This pinion links a servo motor to a robot's main reducer. Zero is the motor's flange face; all positions run from it toward the reducer.

- Motor shaft: 22 mm, ending at 55, with a 6 mm key from 12 to 40 that stands 2.5 proud, and an M6 thread 22 deep in its end. The motor's pilot ends at 5.
- Seal: for a 35 mm running surface, from 72 to 79.
- Reducer: a 27 mm hole from 92 to 152, then three gears of 60 teeth, module 1, face 153 to 163, on a radius of 40.

Peak torque is 19 N m and top speed 4,600 rpm, in grease. The motor must come out with the pinion on it. Two per robot, 800 a year.

A radius of 40 mm with 60-tooth gears leaves 20 teeth of module 1. Their tips are 22 mm across, so the pinion draws back through the 27 mm hole with the motor. The teeth run from 151 to 165 and overlap the gears at both ends.

The motor end is a 35 mm hub, which surrounds the shaft and is also the seal's running surface. It leaves 3.7 mm over the keyway. The key carries the torque. An M6 × 130 bolt, put in from the toothed end, draws the pinion against the shaft's end, so nothing can creep along at 4,600 rpm.

Beyond the hub the shank slims to 22 mm and then to a 17 mm neck. That is below the 17.5 mm root, so the hob runs out freely. 16MnCr5 is turned, slotted and hobbed soft, then case hardened and ground for the teeth and the seal.

The part in FreeCAD (millimetres):

```python
"""Main pinion."""

import FreeCAD as App
import Part
from FreeCAD import Vector
from math import acos, cos, degrees, pi, radians, sin, tan

UP = Vector(0, 0, 1)
DRILL_POINT = tan(radians(20))  # 140 degree drills


def polar(radius, angle, height):
    return Vector(radius * cos(radians(angle)), radius * sin(radians(angle)), height)


def turn(profile):
    """Revolves (radius, height) points about the z axis."""
    points = [Vector(r, 0, z) for r, z in profile]
    return Part.Face(Part.makePolygon(points + points[:1])).revolve(Vector(0, 0, 0), UP, 360)


def spur_outline(module, teeth, backlash, height):
    """Involute teeth of 20 degrees, one on the x axis."""
    pitch, pressure = module * teeth / 2, radians(20)
    base, root, tip = pitch * cos(pressure), pitch - 1.25 * module, pitch + module
    low = max(base, root)

    def half(r):
        roll = acos(min(base / r, 1))
        return degrees((pi * module / 2 - backlash) / (2 * pitch) + tan(pressure) - pressure - tan(roll) + roll)

    def line(a, b):
        return Part.LineSegment(a, b).toShape()

    edges = []
    for k in range(teeth):
        middle, step = 360 * k / teeth, 360 / teeth
        right, left = [[polar(r, middle + side * half(r), height) for r in (low, (low + tip) / 2, tip)]
                       for side in (-1, 1)]
        right_root = polar(root, middle - half(low), height)
        left_root = polar(root, middle + half(low), height)
        if root < low:
            edges.append(line(right_root, right[0]))
        edges.append(Part.Arc(*right).toShape())
        edges.append(line(right[2], left[2]))
        edges.append(Part.Arc(*left[::-1]).toShape())
        if root < low:
            edges.append(line(left[0], left_root))
        edges.append(line(left_root, polar(root, middle + step - half(low), height)))
    return Part.Face(Part.Wire(edges))


# Motor shaft and its key
shaft_d, shaft_l, key, key_to = 22, 55, 6, 40
end_screw_clear = 6.6

# Gear unit
gap, carrier_end, module, teeth, face = 92, 60, 1, 20, 10

# Pinion
BACKLASH = 0.06
hub_start, hub_d, hub_end = 8, 35, 83
shank_d, neck_d, neck_from, way_d = 22, 17, 135, 12
KEYWAY_RISE = 2.8
RELIEF_WIDTH = 4
BOLT_GUIDE = 50

# Where the teeth begin and end, from the motor's flange
start = gap + carrier_end - 1
end = start + face + 4

# The blank stands proud of the tips; cutting the gaps brings the teeth to size
hub, shank, neck, tip = hub_d / 2, shank_d / 2, neck_d / 2, module * (teeth / 2 + 1)
proud = 1
pinion_outside = [
    (hub, hub_start), (hub, hub_end - 3), (hub - 1.2, hub_end), (shank + 1.5, hub_end),
    (shank, hub_end + 1.5), (shank, neck_from - 4), (neck, neck_from), (neck, start - 7),
    (tip + proud, start + proud * 7 / (tip - neck)), (tip + proud, end - 0.8 - proud), (tip - 0.8, end)]

r = (shaft_d + 0.02) / 2
pinion_bore = [(r + 0.5, hub_start), (r, hub_start + 0.5), (r, shaft_l)]

# The end bolt's way, from the floor of the bore to the teeth
way, hole = way_d / 2, end_screw_clear / 2
pinion_drilling = [(way, shaft_l), (way, end - BOLT_GUIDE),
                   (hole, end - BOLT_GUIDE + (way - hole) * DRILL_POINT), (hole, end)]

keyway, relief = shaft_d / 2 + KEYWAY_RISE, key_to + 1

gaps = Part.makeCylinder(2 * shank_d / 2, end - start + 9, Vector(0, 0, start - 8))
gaps = gaps.cut(spur_outline(module, teeth, BACKLASH, start - 8).extrude(UP * (end - start + 9)))

pinion = turn([*pinion_drilling[::-1], *pinion_bore[::-1], *pinion_outside])
pinion.rotate(Vector(0, 0, 0), UP, 180 / teeth)  # the seam lies in a gap, so that no tooth is split
pinion = pinion.cut(gaps)
pinion = pinion.cut(Part.makeCylinder(keyway + 0.7, RELIEF_WIDTH, Vector(0, 0, relief)))  # chip room of the keyway
pinion = pinion.cut(Part.makeBox(keyway, key, relief - hub_start + 1, Vector(0, -key / 2, hub_start)))

result = pinion
Part.show(result)
```
